- Leads liquid out of a sprayer tank, from a dip tube inside to a hose outside, at 3 bar and up to 1 L/min.
- Datum z = 0: its sealing face on the port, outward positive.
- Port: 10 mm bore. The flat rubber seal is 16 mm across with an 11 mm hole.
- Nut: its inner face clamps this part at z = 2 and turns round it, in a 16.2 mm bore. Beyond, from z = 3 to 7.5, a cone narrows from 9.6 to 9.2 mm and grips the hose from outside.
- Hose: soft PVC, 8.7 mm outside, 4.5 mm bore.
- Dip tube: LDPE, 7.3 mm outside, 5.3 mm bore, pushed on over 14 mm.
- Garden chemicals, outdoors.
- 100,000 a year.

Three joints meet here, so the part is a flange with a barbed tail on each side, moulded in PP.

The flange is 15.8 mm across and 2 mm thick, and covers nearly all of the flat seal. A shallow flat on its rim takes the gate's stub, which would otherwise catch the nut as it turns.

The hose tail is 10 mm long, with two crests of 7.0 mm. Both lie inside the nut's cone. Stretched over them, the hose's wall is about 1.6 mm, and the cone leaves about 1.2 mm, so it is squeezed by a quarter and can't creep off.

The inner tail has two barbs of 6.1 mm, which stretch the softer dip tube by 15%. It needs no clamp, as the pressure is nearly the same inside and out.

The bore is 2.6 mm at its narrowest. At 1 L/min the liquid runs there at 3.1 m/s, which costs about 0.05 bar.

CAD program (CadQuery, mm):

```python
"""Tank connector."""

from math import radians, tan
import cadquery as cq

DRAFT = 0.6
SLOPE = tan(radians(DRAFT))
GATE_SINK = 0.5  # room for a gate's vestige
PORT_THREAD = (16, 18.2, 3, 0.6, 30, 2)
PORT_D = PORT_THREAD[0]
PORT_MOUTH = 14.5
PORT_NUT_Z = 5
SEAL_SET = 1.6
PORT_NUT = (16, 13.1, (23, 21.2), (8, 3, 26, 21.8), 2.5)
RELIEF_BODY = (PORT_NUT[0], PORT_MOUTH + SEAL_SET - PORT_NUT_Z, *PORT_NUT[2:])
BARB_D, BARBS, BARB_L, TAIL_BORE = 7, (1.8, 4.4), 10, 2.9
DIP_BORE = 5.3
DIP_GRIP = 14


def turned(*points):
    """Revolves a half section of (radius, height) points."""
    return cq.Workplane("XZ").polyline(points).close().revolve(360, (0, 0), (0, 1))


def barb(z):
    """The half section of a hose tail that rises from z."""
    crest, root = BARB_D / 2, BARB_D / 2 - 0.4
    return (root, z), *[(r, z + h) for h in BARBS for r in (root, crest)], (TAIL_BORE / 2 + 0.75, z + BARB_L), (TAIL_BORE / 2, z + BARB_L)


def gate_flat(r, height):
    """A drafted flat on a flange's rim, which keeps the gate's vestige clear of the nut that turns round it."""
    crest, end = r - GATE_SINK, r - GATE_SINK - 2 * SLOPE * r
    return cq.Workplane("XY").polyline([(crest, 0), (end, -r), (2 * r, 0), (end, r)]).close().extrude(height)


# Barbed for the hose above its flange and for the dip tube below
flange, spigot = PORT_NUT[1] - RELIEF_BODY[1], DIP_BORE / 2 + 0.1
result = turned(
    (TAIL_BORE / 2, -DIP_GRIP), (spigot - 0.3, -DIP_GRIP), (spigot + 0.3, 5 - DIP_GRIP), (spigot, 5 - DIP_GRIP), (spigot + 0.3, 10 - DIP_GRIP),
    (spigot, 10 - DIP_GRIP),
    (spigot, 0), (PORT_D / 2 - 0.1, 0), (PORT_D / 2 - 0.1, flange), *barb(flange), (TAIL_BORE / 2 - 0.15, 0),
).cut(gate_flat(PORT_D / 2 - 0.1, flange))
```
